Please design the rear shell of a small tilting camera for a drone, 30,000 a year. All distances are in mm from the tilt axis, seen from behind or above.

It meets the case's front on the axis plane, 24 wide and 21.4 high, with 1 mm walls above and below; the two must line up. Two 1.4 mm screws, 8 long, heads 2.7, enter from behind at (8, 5.2) and (-8, -5.2), +x toward the motor. They pass the sensor board, which lies 2.5 to 3.5 ahead of the axis, and bite in posts of the bezel beyond. The board must be held against those posts.

At +x the tilt motor's 3 mm flatted shaft reaches in to x 9.6 and must not slip at 5 mN m. At -x a bearing, bore 6, lies from 12.5 to 15 out; two leads leave through its bore and are laid in, not threaded. Around it, fixed ribs 1.3 thick, from radius 5 out to a drum's wall at 7, wait to stop the tilt at about 25 deg up and 95 down: one stands 45 deg above straight back, the other 11 deg below straight ahead.

Two screws do three jobs. Their heads bear 1.2 mm behind the axis, at the bottom of wells, on posts that reach 2 mm ahead of it. Tightening them closes the case, clamps the ring in front and presses the sensor board onto the bezel. Of the 8 mm, 3.3 mm is left to bite.

The third job needs some give. With posts that only just touch the board when the case closes, a board 0.1 mm thin, which is within the usual tolerance, lies 0.1 mm loose, and a thick one holds the case open. So the posts end 0.5 mm short of the board, and a soft rubber washer 0.8 mm thick goes between each post and the board. The closed case squeezes it by 0.3 mm, or by 0.2 to 0.4 mm as the board varies, so it always presses. The washer is 3.2 mm across, which leaves it room to bulge beside the front's wall, with a 1.6 mm hole and an adhesive back that holds it on the post until the screws are in.

The shell has the rear half of both pivots. The shaft is bonded into its half seat. The half trunnion, 5.96 mm across with a 3.6 mm bore, lets the leads be laid in on the axis.

A peg of 1.3 x 1.2 mm stands beside the trunnion, 6 mm off the axis, and meets the fixed ribs. The motor's 5 mN m put 0.8 N on it, about 5 MPa at its foot.

Two 8 mm tongues slip inside the front's top and bottom walls and line up the halves in height, within 0.2 mm. Sideways the screws and the bezel do so, also within 0.2 mm. The outside tapers backward, so the wells, posts and tongues all draw from a plain two-part mould, in ABS.

CAD program (build123d, mm):

```python
"""Camera back."""

import math
from functools import cache
from build123d import *

DRAFT = 0.7
CAMERA_BACK = [(0, 24, 21.4), (3.6, 23.8, 20), (7, 23.5, 16.2), (9.8, 23.1, 10)]
CAMERA_R = 3.4
DRUM_X = 12.5
FINE_CLEAR = 1.6
FINE_WELL = 3.2
FINE_BOSS = 3.2
PITCH_PEG = (1.3, 5.4, 6.6, 13.9)
IDLER_BEARING = (6, 10, 2.5)
IDLER_BORE = 3.6
PITCH_SHAFT = 3
PITCH_FLAT = 1.1
CASE_SCREWS, SENSOR_Y = [(8, 5.2), (-8, -5.2)], 3.5
ALONG_X = Plane.YZ  # sketch in (y, z), depth x
ALONG_Y = Plane.XZ  # sketch in (x, z), depth -y


def slope(degrees):
    return math.tan(math.radians(degrees))


def oblong(width, height, radius=0, at=(0, 0)):
    return [(at[0] + i * width / 2, at[1] + j * height / 2, radius) for i, j in ((1, -1), (1, 1), (-1, 1), (-1, -1))]


def outline(corners, depth=0, on=Plane.XY):
    """A closed wire through the corners, each rounded by its radius."""
    spots, bends = [Vector(p[0], p[1], depth) for p in corners], []
    for i, spot in enumerate(spots):
        radius = corners[i][2] if len(corners[i]) > 2 else 0
        u, v = (spots[i - 1] - spot).normalized(), (spots[(i + 1) % len(spots)] - spot).normalized()
        half = math.radians(u.get_angle(v)) / 2
        reach = radius / math.tan(half)
        bends.append([on.from_local_coords(p) for p in (spot + u * reach, spot + (u + v).normalized() * (radius / math.sin(half) - radius), spot + v * reach)])
    edges = []
    for bend, following in zip(bends, bends[1:] + bends[:1]):
        if (bend[0] - bend[2]).length > 1e-6:
            edges.append(Edge.make_three_point_arc(*bend))
        edges.append(Edge.make_line(bend[2], following[0]))
    return Wire(edges)


def sketch(corners, depth=0, on=Plane.XY):
    return Face(outline(corners, depth, on))


def brick(x0, x1, y0, y1, z0, z1):
    return Solid.make_box(x1 - x0, y1 - y0, z1 - z0, Plane((x0, y0, z0)))


def post(at, diameter, start, end, draft=DRAFT, on=Plane.XY):
    """A round boss or core pin that has its diameter at start and tapers toward end."""
    base = Plane(on.from_local_coords((at[0], at[1], start)), x_dir=on.x_dir, z_dir=on.z_dir * math.copysign(1, end - start))
    length = abs(end - start)
    if not draft:
        return Solid.make_cylinder(diameter / 2, length, base)
    return Solid.make_cone(diameter / 2, diameter / 2 - length * slope(draft), length, base)


def camera_form(rows, way, depth=0.0):
    """Half of the camera case about the pitch axis: way 1 the front, -1 the back. The side walls are thicker, for the pivots."""
    closed = [y / rows[-1][0] * 1.2 * depth * (way < 0) for y, _, _ in rows]
    return Solid.make_loft([outline(oblong(w - 3.6 * depth, h - 2 * depth - end, CAMERA_R - depth), way * (y - end), ALONG_Y) for (y, w, h), end in zip(rows, closed)])


def pivot_seats(reach=16):
    """The seat in which the pitch motor's flatted shaft is bonded, and the trunnion's bore."""
    shaft = post((0, 0), PITCH_SHAFT + 0.1, 9, reach, 0, ALONG_X) & brick(0, 50, -PITCH_FLAT - 0.05, 5, -5, 5)
    return [shaft, post((0, 0), IDLER_BORE, -9, -reach, 0, ALONG_X)]


def half_trunnion(way):
    """Each half of the case has half of the hollow pivot, so the cables are laid in on the axis and tilting only twists them."""
    r, end = IDLER_BEARING[0] / 2 - 0.02, DRUM_X + IDLER_BEARING[2] - 0.2
    section = [(-11, 0), (-11, r + 0.5), (-DRUM_X, r + 0.5), (-DRUM_X, r), (0.3 - end, r), (-end, r - 0.3), (-end, 0)]
    return Solid.revolve(sketch(section, on=Plane.XZ), 360, Axis.X) & brick(-20, 0, *sorted((0, -5 * way)), -5, 5)


@cache
def make_camera_back():
    _, width, height = CAMERA_BACK[0]
    with BuildPart() as back:
        add(camera_form(CAMERA_BACK, -1))
        add(camera_form(CAMERA_BACK, -1, 1).cut(*[post(at, FINE_WELL + 2, 0, -12, -1, ALONG_Y) for at in CASE_SCREWS]), mode=Mode.SUBTRACT)
        thick, low, high, reach = PITCH_PEG
        add([half_trunnion(-1), brick(-reach, -11, 0, thick, low, high)])
        # posts end 0.5 short of the sensor board, each for a soft rubber washer 0.8 thick; tongues locate the front in height
        add([post(at, FINE_BOSS + 0.6, -0.5, SENSOR_Y - 1.5, 1, ALONG_Y) for at in CASE_SCREWS])
        add([brick(-4, 4, -1, 1.5, z - 0.5, z + 0.5) for z in (height / 2 - 1.7, 1.7 - height / 2)])
        add([brick(-4, 4, 0, 6, z - 1, z + 1) & camera_form(CAMERA_BACK, -1, 0.5) for z in (height / 2 - 1.2, 1.2 - height / 2)])
        add([post(at, FINE_WELL, -1.2, -12, -1, ALONG_Y) for at in CASE_SCREWS], mode=Mode.SUBTRACT)
        add([post(at, FINE_CLEAR, -2, 4, 0, ALONG_Y) for at in CASE_SCREWS], mode=Mode.SUBTRACT)
        add(pivot_seats(), mode=Mode.SUBTRACT)
    return back.part


result = make_camera_back()
```
